Please design the bladed wheel of a 60 mm server fan, 500,000 a year. z = 0 is the fan's inlet face; air moves along +z.

It is fixed to a steel cup: floor at z 4, flat to about 22 mm diameter, then a rounded cone out to 32 mm at z 10, and straight to z 26.8. The floor is 1.2 mm thick, with four 2 mm holes at radius 9.8 for fixing. Eight cooling holes reach out to radius 7.75 and must stay open. Inside the floor, nothing may stand higher than 1.2 mm.

The duct round the wheel narrows from 57.7 mm at z 4 to 57.3 mm at z 24. Fixed vanes start near z 27, round a 35 mm base. The wheel turns clockwise seen from the outlet at 17,500 rpm and takes 28 W. The rotor is balanced by adding material; give room for 1.7 g mm near the nose. Air reaches 60 °C and the plastic must be V-0.

The wheel must be light, true to the cup and fast. I mould it over the cup in 30% glass-filled V-0 PBT, so no separate joint can shift its balance.

At 56.2 mm across, it clears the duct by at least 0.55 mm at the blades. Seven blades wrap up to 45° of their 51° pitch, so they do not overlap and the mould opens along the axis. They end at z 24, about 3 mm before the vanes. At full speed the pull on a blade of even section is only about 1.3 MPa at its root.

Torque is 28 W / 1,833 rad/s = 15 mN m. Four 2 mm keys fill the cup's holes and end in 3.4 mm heads, 0.8 mm high, which also hold the wheel endways.

The nose slopes from 28 to 35 mm to lead air outward, and its 17 mm eye leaves the cooling holes open. Fourteen pockets, 1.6 mm deep at radius 12.2, take balancing putty.

CAD program (FreeCAD, mm):

```python
"""Impeller."""

import FreeCAD as App
import Part
from FreeCAD import Vector
from math import cos, radians, sin, tan

STEEP = tan(radians(1))
PARTING_STEP = 0.25  # the wall under a vane or blade stands proud and drafts the other way
VANE_TAIL = 1.2
BLADES, BLADE_LEAN, BLADE_TAIL, BLADE_FLOOR = 7, 0.45, 1.1, 10.5
BLADE_STATIONS = [(15, 0, -41, 11.5), (22, -3, -44, 11), (31, -13, -45, 10.5)]  # pitched to take 28 W at 17,500 rpm
FOIL_NOSE, FOIL_BELLY, BARB_ANGLE = 1, 0.8, 3.6
IMPELLER_D, HUB_D, NOSE_D, EYE_D, NOSE_Z, SHOULDER_Z, HUB_END = 56.2, 34.6, 28, 17, 1.5, 5.5, 24
PUTTY_POCKETS, PUTTY_R, PUTTY_W, PUTTY_RIB, PUTTY_DEEP = 14, 12.2, 2.4, 1, 1.6  # first balancing plane, for 1.7 g mm
PUTTY_LEDGE = 1.3  # second balancing plane, for 1.5 g mm: the cup's rim stands past the magnet and holds the putty in
KEYS, KEY_R, KEY_D, KEY_HEAD_D, KEY_HEAD = 4, 9.8, 2, 3.4, 0.8
CUP_D, CUP_T, CUP_FLAT_D, CUP_CONE, CUP_BEND, CUP_Z = 32, 1.2, 26, 5, 2.5, 4  # the wall returns the magnet's flux at 1.8 T
MAGNET_L = 16
SHEET, SHEETS, STACK_Z = 0.35, 37, 11  # coated silicon steel, for the field that reverses at 583 Hz
STACK_END = STACK_Z + SHEETS * SHEET
STACK_MIDDLE = (STACK_Z + STACK_END) / 2
MAGNET_Z = STACK_MIDDLE - MAGNET_L / 2
CUP_END = MAGNET_Z + MAGNET_L + PUTTY_LEDGE
BLADE = BLADES, BLADE_STATIONS, HUB_END, BLADE_LEAN, BLADE_TAIL
AXIS = Vector(0, 0, 1)


def polar(r, angle, z=0):
    return Vector(r * cos(radians(angle)), r * sin(radians(angle)), z)


def ring_of(shape, count):
    """Copies of a shape, evenly spaced about z."""
    return [shape.rotated(Vector(), AXIS, 360 / count * i) for i in range(count)]


def turned(*profile):
    """The solid of revolution about z of an outline of (radius, z)."""
    points = [Vector(r, 0, z) for r, z in profile]
    return Part.Face(Part.makePolygon(points + points[:1])).revolve(Vector(), AXIS, 360)


def bezier(*poles):
    curve = Part.BezierCurve()
    curve.setPoles(list(poles))
    return curve.toShape()


def foils(count, stations, top, lean, tail, shadow=False):
    """A ring of cambered foils that end just above top; with shadow, the room under each, as far as a mould's steel rises there."""
    top += 0.5
    sections = []
    for r, angle, wrap, lead in stations:
        trail = polar(r, angle)
        chord = polar(r, angle + wrap) - trail
        c, back = chord.Length, r * radians(BARB_ANGLE) * tail / VANE_TAIL
        u, v = lean * c, lead + (top - lead) / 3
        if shadow:
            start = Vector(0, 0, top)
            end = Vector(c + 0.2, 0, lead - 0.1)
            outline = Part.makePolygon([
                end,
                Vector(c + 0.4, 0, lead - 4),
                Vector(-back - 0.4, 0, lead - 4),
                Vector(-back, 0, top),
                start,
            ])
            section = Part.Wire([bezier(start, Vector(u, 0, v), end)] + outline.Edges)
        else:
            start = Vector(tail / 2, 0, top)
            end = Vector(-tail / 2, 0, top)
            upper = Vector(u + FOIL_BELLY, 0, v + FOIL_BELLY)
            lower = Vector(u - FOIL_BELLY, 0, v - FOIL_BELLY)
            upper_end = Vector(c - 0.3, 0, lead + 0.6 * FOIL_NOSE)
            lower_end = Vector(c - 0.6, 0, lead - 0.3 * FOIL_NOSE)
            nose = Part.BSplineCurve()  # round nose
            nose.interpolate(
                Points=[upper_end, Vector(c, 0, lead), lower_end],
                InitialTangent=(upper_end - upper).normalize(),
                FinalTangent=(lower - lower_end).normalize(),
            )
            section = Part.Wire([
                bezier(start, upper, upper_end),
                nose.toShape(),
                bezier(lower_end, lower, end),
                Part.makeLine(end, start),
            ])
        section.Placement = App.Placement(trail, App.Rotation(Vector(1, 0, 0), chord))
        sections.append(section)
    return ring_of(Part.makeLoft(sections, True, False, False, 8), count)


def cup_form():
    """The solid within the cup's outer face."""
    length = CUP_END - CUP_Z
    corner, wall = CUP_FLAT_D / 2, CUP_D / 2
    form = turned((0, 0), (corner, 0), (wall, CUP_CONE), (wall, length), (0, length))
    bends = [e for e in form.Edges if isinstance(e.Curve, Part.Circle) and e.Curve.Center.z < length - 1]
    return form.makeFillet(CUP_BEND + CUP_T, bends)


def blade_passages():
    """The ways between the blades, outside the hub."""
    hub, out = HUB_D / 2, IMPELLER_D / 2 + 0.3
    ways = turned(
        (hub, BLADE_FLOOR),
        (hub + 0.5, BLADE_FLOOR),
        (out, BLADE_FLOOR - 2),
        (out, HUB_END),
        (hub - (HUB_END - BLADE_FLOOR) * STEEP, HUB_END),
    )
    return ways.cut(foils(*BLADE, shadow=True))


def putty_pockets():
    """The ring of pockets, drafted 5 degrees, between radial ribs."""
    inner, outer = PUTTY_R - PUTTY_W / 2, PUTTY_R + PUTTY_W / 2
    end, draft = NOSE_Z + PUTTY_DEEP, PUTTY_DEEP * tan(radians(5))
    ring = turned((inner, NOSE_Z), (outer, NOSE_Z), (outer - draft, end), (inner + draft, end))
    x, y = PUTTY_R - PUTTY_W, PUTTY_RIB / 2
    outline = Part.makePolygon([
        Vector(x, -y, NOSE_Z),
        Vector(x, y, NOSE_Z),
        Vector(x, y + draft, end),
        Vector(x, -y - draft, end),
        Vector(x, -y, NOSE_Z),
    ])
    rib = Part.Face(outline).extrude(Vector(2 * PUTTY_W, 0, 0))
    return ring.cut(ring_of(rib, PUTTY_POCKETS))


def make_impeller():
    pad = HUB_D / 2 + PARTING_STEP
    hub = turned(
        (EYE_D / 2, NOSE_Z),
        (NOSE_D / 2, NOSE_Z),
        (pad, SHOULDER_Z),
        (pad + (HUB_END - SHOULDER_Z) * STEEP, HUB_END),
        (EYE_D / 2, HUB_END),
    )
    impeller = hub.cut(blade_passages()).fuse(foils(*BLADE))
    impeller = impeller.common(Part.makeCylinder(IMPELLER_D / 2, HUB_END))
    impeller = impeller.cut(cup_form().translated(Vector(0, 0, CUP_Z)))

    # pockets for balancing putty
    impeller = impeller.cut(putty_pockets())

    # headed keys through the cup carry the torque
    key = Part.makeCylinder(KEY_D / 2, CUP_T, Vector(KEY_R, 0, CUP_Z))
    head = Part.makeCylinder(KEY_HEAD_D / 2, KEY_HEAD, Vector(KEY_R, 0, CUP_Z + CUP_T))
    return impeller.fuse(ring_of(key, KEYS) + ring_of(head, KEYS)).removeSplitter()


result = make_impeller()
Part.show(result)
```
